This is the lower half of a cord grip on a motor; the cable cover is the upper half. Someone may pull the cable forward with 60 N, and none of it may reach the soldered cores. 50,000 a year.

Datum: the stator's rear end (x = 0, positive rearward) and the flat seat behind it (height 0).
- The stator's top is 0.2 mm below the seat; its end face is free and solid for 3 mm down.
- The seat has an opening about 13 mm wide from x = 0 to 13.5. Four 1.8 mm cores drop through it near x = 11.5. The head of their cable tie, 5 mm wide, stands 0.6 mm out of it from x = 5 to 8.8.
- Cable 6.5 mm across, axis 6 mm high, running forward.
- The cover's two jaws lie at x = −0.7 to 0.5 and 2.5 to 3.7, end 6.3 mm high and press 0.6 mm into the sheath.
- Two M3 screws at x = 5.5, 11 mm either side; the cover's bosses end 1.8 mm above the seat.
- A rubber seal ends at x = −0.8. The cover leaves 30 mm of width at the seat, and 28.9 mm at a height of 1.8 mm.

The clamp needs a plate under the screws, jaws under the cable and a stop against pull. One moulding in glass-filled nylon gives all three, and it insulates beside the cores.

The plate is 1.8 mm thick, to meet the cover's bosses, and 28.4 mm wide. A 12 mm cut-out from the rear leaves a 5 mm bridge in front and clears the head of the cores' tie. Both screws pass through the wings, so the same screws that hold the cover close the grip.

Two jaws face those of the cover. Each is hollowed to the cable's radius but set 0.6 mm into the sheath; with the cover's 0.6 mm, the cable is squeezed from 6.5 to 5.3 mm. Whether that holds 60 N needs a pull test.

Below the bridge a keel 12.6 mm wide and 2.4 deep enters the opening, 0.1 mm behind the stator. A forward pull presses it on the stator's end before the screws, which have 0.2 mm of play in their 3.4 mm holes, are loaded sideways. It also stiffens the bridge.

The part in CadQuery (millimetres):

```python
"""Cable clamp. The lower half of the cord grip: it bridges the notch, which is the opening in the seat, and both screws pass through it.

x = 0 is the cover's front foot, 4.5 mm in front of the stator's rear end; z = 0 is the seat.
"""

import math

import cadquery as cq

FRAME = 86  # NEMA 34
FRONT_L = 19
SHEET = 0.5
STATOR_SHEETS = 165  # nominal: the die gauges the strip and adds or drops sheets, so the stack's height holds within 0.25
STACK_L = STATOR_SHEETS * SHEET
REAR_AT = FRONT_L + STACK_L
STATOR_W = 85.6
NOTCH_W = 12
MOULD_DRAFT = 1
COVER_AT = 97
COVER_L = 20
COVER_FRONT_T = 2.5
COVER_SCREW_AT, COVER_SCREW_PITCH = 107, 22
COVER_SCREW_HOLE = 3.4
CABLE_D = 6.5
CABLE_H = 6
GROMMET_RIM_T = 1
STATOR_DROP = (FRAME - STATOR_W) / 2
GROMMET_AT = COVER_AT + COVER_FRONT_T + STATOR_DROP
JAWS_AT, JAW_T, JAW_W = (3.8, 7), 1.2, 11  # from the cover's front foot
JAW_BITE, JAW_GAP = 0.6, 0.6
CLAMP_W, CLAMP_L, CLAMP_T, CLAMP_R = 28.4, 9.6, 1.8, 1
CLAMP_BRIDGE = 5  # what is left of its length over the notch
KEEL_W, KEEL_T, KEEL_H, KEEL_PLAY = 12.6, 1.5, 2.4, 0.1
COVER_SCREW_SIDES = (-COVER_SCREW_PITCH / 2, COVER_SCREW_PITCH / 2)
COVER_SCREW_X = COVER_SCREW_AT - COVER_AT


def jaws(width, root):
    """Two ribs across the cable that rise from the height root, hollowed to bite into the sheath"""
    height = CABLE_H - JAW_GAP / 2 - root
    spread = 2 * height * math.tan(math.radians(MOULD_DRAFT / 2))  # the ribs are thicker at the root
    ribs = (
        cq.Workplane("XY", origin=(0, 0, root))
        .pushPoints([(x + JAW_T / 2, 0) for x in JAWS_AT])
        .rect(JAW_T + spread, width + spread)
        .extrude(height, taper=MOULD_DRAFT / 2)
    )
    cable = cq.Workplane("YZ").center(0, CABLE_H + JAW_BITE).circle(CABLE_D / 2).extrude(COVER_L)
    return ribs.cut(cable)


front = GROMMET_AT + GROMMET_RIM_T - COVER_AT
notch = (
    cq.Workplane("XY")
    .box(CLAMP_L, NOTCH_W, CLAMP_T, centered=(False, True, False))
    .translate((front + CLAMP_BRIDGE, 0, 0))
)
clamp = (
    cq.Workplane("XY")
    .box(CLAMP_L, CLAMP_W, CLAMP_T, centered=(False, True, False))
    .translate((front, 0, 0))
    .cut(notch)
    .edges("|Z")
    .fillet(CLAMP_R)
    .faces(">Z")
    .workplane(origin=(0, 0, 0))
    .pushPoints([(COVER_SCREW_X, y) for y in COVER_SCREW_SIDES])
    .hole(COVER_SCREW_HOLE)
)

# a keel stiffens the bridge, centres it in the notch, and takes the cable's pull to the end of the stator
keel = (
    cq.Workplane("XY")
    .workplane(invert=True)
    .center(REAR_AT - COVER_AT + KEEL_PLAY + KEEL_T / 2, 0)
    .rect(KEEL_T, KEEL_W)
    .extrude(KEEL_H, taper=3 * MOULD_DRAFT)
)

result = clamp.union(jaws(JAW_W, CLAMP_T)).union(keel)
```
